Design the case that joins a robot reducer's output bearing, fixed ring gear, arm and motor adapter. Heights run from the bearing's face, z = 0, toward the motor.

- Bearing: 112 mm outside, with an 85.99 spigot 4 long. Four M4 screws on a 100 circle at 0°, 90° and so on enter 8 mm. One 4 mm dowel at 30°.
- Ring gear: 108.99 outside, seated at z = 17.5. Two 4 mm dowels on 100 at 60° and 240°. Twelve M5 bolts pass through on 100, from 15°.
- All dowels are 10 long and stand out 3.
- Arm: 113 H7 bore, face at z = 22.5, twelve M6 on 125 from 0°.
- Adapter: face at z = 34.5, twelve M6 on 125 from 15°.
- An 84.6 mm toothed cup passes through at assembly.

Both inner joints seal with 88 x 1.5 O-rings. Loads are 382 N m of torque and 313 N m of tilting. We need 3,000 a year, at most 155 mm across.

Everything here is a ring around one axis, so the housing is a sand casting in ductile iron, turned all over. The 86 and 109 bores and the 113 pilot are ground in one holding, which keeps bearing, ring gear and arm in line.

The 86 bore clears the cup's teeth by 0.7 mm a side. The flange is 138 across and 12 thick. Clearance holes for the arm alternate with M6 threads for the adapter, 10 deep.

The weakest place is the 2 mm neck between the 109 bore and the 113 pilot. At 382 N m it sees 382,000/(2π × 55.5² × 2) = 10 MPa of shear, and the tilting moment adds 313,000/(π × 55.5² × 2) = 16 MPa, both low for this iron.

O-ring grooves 1.15 deep lie in the two joint faces, clear of the pilots. Dowel holes are reamed to 3.98, so the pins stay in the housing.

The model, in CadQuery:

```python
"""Housing."""

import math
import cadquery as cq

AT_HOUSING = 22.5  # the bearing's face, z = 0 of the part; these four heights count from the reducer's output face
AT_SPLINE = 40  # the ring gear's seat
AT_FLANGE = 45
AT_FACE = 57  # input face of the mounting flange
EDGE = 0.5  # chamfer of outer edges and lead-ins
BREAK = 0.3  # chamfer of small edges
FLANGE_D, FLANGE_ROUND = 138, 1
FLANGE_PCD = 125
FLANGE_HOLES = 12  # of each kind
MOUNT_HOLE = 6.6  # ISO 273 clearance for the M6 bolts into the arm
ADAPTER_THREAD, ADAPTER_THREAD_L = 6, 10  # M6 for the motor adapter, tapped from the input face
ADAPTER_ANGLE = 15
HOUSING_PILOT_D = 113  # h7, centres the unit in the arm
HOUSING_PILOT_L, HOUSING_PILOT_LEAD = 8, 1
BODY_D = 112
HOUSING_BORE = 86
CASE_PCD = 100
CASE_BOLTS = 12
CASE_ANGLE = 15
CASE_HOLE = 5.5
SPLINE_D = 109
RING_SCREWS = 4
RING_SCREW_D = 4
RING_THREAD_L, RING_DRILL_L = 10, 12
HOUSING_ORING, HOUSING_GROOVE = (88, 1.5), (2, 1.15)  # one on the bearing's side and one on the ring gear's
DOWEL_DEPTH = 8.5
DOWEL_TIGHT = 3.98  # reamed P7 in the piece that keeps it
RING_DOWEL_ANGLE, SPLINE_DOWEL_ANGLE = 30, 60
HOUSING_L = AT_FACE - AT_HOUSING
SHELF = AT_SPLINE - AT_HOUSING
DRILL_POINT = 140
PITCH = {2.5: 0.45, 4: 0.7, 5: 0.8, 6: 1, 8: 1.25, 10: 1.5}  # ISO metric coarse


def polar(radius, angle):
    return radius * math.cos(math.radians(angle)), radius * math.sin(math.radians(angle))


def circle_of(pcd, count, start=0):
    return [polar(pcd / 2, start + 360 * k / count) for k in range(count)]


MOUNT_AT = circle_of(FLANGE_PCD, FLANGE_HOLES)
ADAPTER_AT = circle_of(FLANGE_PCD, FLANGE_HOLES, ADAPTER_ANGLE)
CASE_AT = circle_of(CASE_PCD, CASE_BOLTS, CASE_ANGLE)
RING_SCREW_AT = circle_of(CASE_PCD, RING_SCREWS)
RING_DOWEL_AT = circle_of(CASE_PCD, 1, RING_DOWEL_ANGLE)
SPLINE_DOWEL_AT = circle_of(CASE_PCD, 2, SPLINE_DOWEL_ANGLE)


def outline(corners):
    """The points of a half section, from corners (radius, z) or (radius, z, chamfer)."""
    points = []
    for before, (r, z, *cut), after in zip(corners[-1:] + corners, corners, corners[1:] + corners[:1]):
        for other in (before, after) if cut else ():
            step = cut[0] / math.dist((r, z), other[:2])
            points.append((r + (other[0] - r) * step, z + (other[1] - z) * step))
        if not cut:
            points.append((r, z))
    return points


def turned(corners):
    """A half section revolved about Z."""
    return cq.Workplane("XZ").polyline(outline(corners)).close().revolve(360, (0, 0, 0), (0, 1, 0))


def blind_hole(d, depth, thread=0, thread_depth=0):
    """What a drill, and a tap after it, take out below z = 0."""
    point = d / 2 / math.tan(math.radians(DRILL_POINT / 2))
    mouth = [(thread / 2, 0), (thread / 2, -thread_depth), (d / 2, -thread_depth)] if thread else [(d / 2 + BREAK, 0), (d / 2, -BREAK)]
    return turned([(0, 0), *mouth, (d / 2, -depth), (0, -depth - point)])


def tapped_hole(thread, thread_depth, depth):
    return blind_hole(thread - PITCH[thread], depth, thread, thread_depth)


def holes_from_above(hole, points, z):
    return cq.Workplane("XY", origin=(0, 0, z)).pushPoints(points).eachpoint(lambda loc: hole.val().moved(loc), True)


def holes_from_below(hole, points):
    return holes_from_above(hole.rotate((0, 0, 0), (1, 0, 0), 180), points, 0)


def face_groove(bore, width, z, depth):
    return cq.Workplane("XY", origin=(0, 0, z)).circle(bore / 2 + width).circle(bore / 2).extrude(depth)


HOUSING_SECTION = [
    (HOUSING_BORE / 2, 0, EDGE), (BODY_D / 2, 0, BREAK),
    (BODY_D / 2, AT_FLANGE - AT_HOUSING - HOUSING_PILOT_L - HOUSING_PILOT_LEAD), (HOUSING_PILOT_D / 2, AT_FLANGE - AT_HOUSING - HOUSING_PILOT_L), (HOUSING_PILOT_D / 2, AT_FLANGE - AT_HOUSING),
    (FLANGE_D / 2, AT_FLANGE - AT_HOUSING, EDGE), (FLANGE_D / 2, HOUSING_L),
    (SPLINE_D / 2, HOUSING_L, BREAK), (SPLINE_D / 2, SHELF), (HOUSING_BORE / 2, SHELF, BREAK),
]

housing = turned(HOUSING_SECTION).faces(">Z").edges(cq.selectors.RadiusNthSelector(-1)).fillet(FLANGE_ROUND)

for face, way in ((0, 1), (SHELF, -1)):
    housing = housing.cut(face_groove(HOUSING_ORING[0], HOUSING_GROOVE[0], face, way * HOUSING_GROOVE[1]))

through_holes = (
    cq.Workplane("XY")
    .pushPoints(MOUNT_AT).circle(MOUNT_HOLE / 2).extrude(HOUSING_L)
    .pushPoints(CASE_AT).circle(CASE_HOLE / 2).extrude(HOUSING_L)
)

housing = (
    housing
    .cut(through_holes)
    .cut(holes_from_above(tapped_hole(ADAPTER_THREAD, ADAPTER_THREAD_L, HOUSING_L), ADAPTER_AT, HOUSING_L))
    .cut(holes_from_above(blind_hole(DOWEL_TIGHT, DOWEL_DEPTH), SPLINE_DOWEL_AT, SHELF))
    .cut(holes_from_below(blind_hole(DOWEL_TIGHT, DOWEL_DEPTH), RING_DOWEL_AT))
    .cut(holes_from_below(tapped_hole(RING_SCREW_D, RING_THREAD_L, RING_DRILL_L), RING_SCREW_AT))
)

result = housing
```
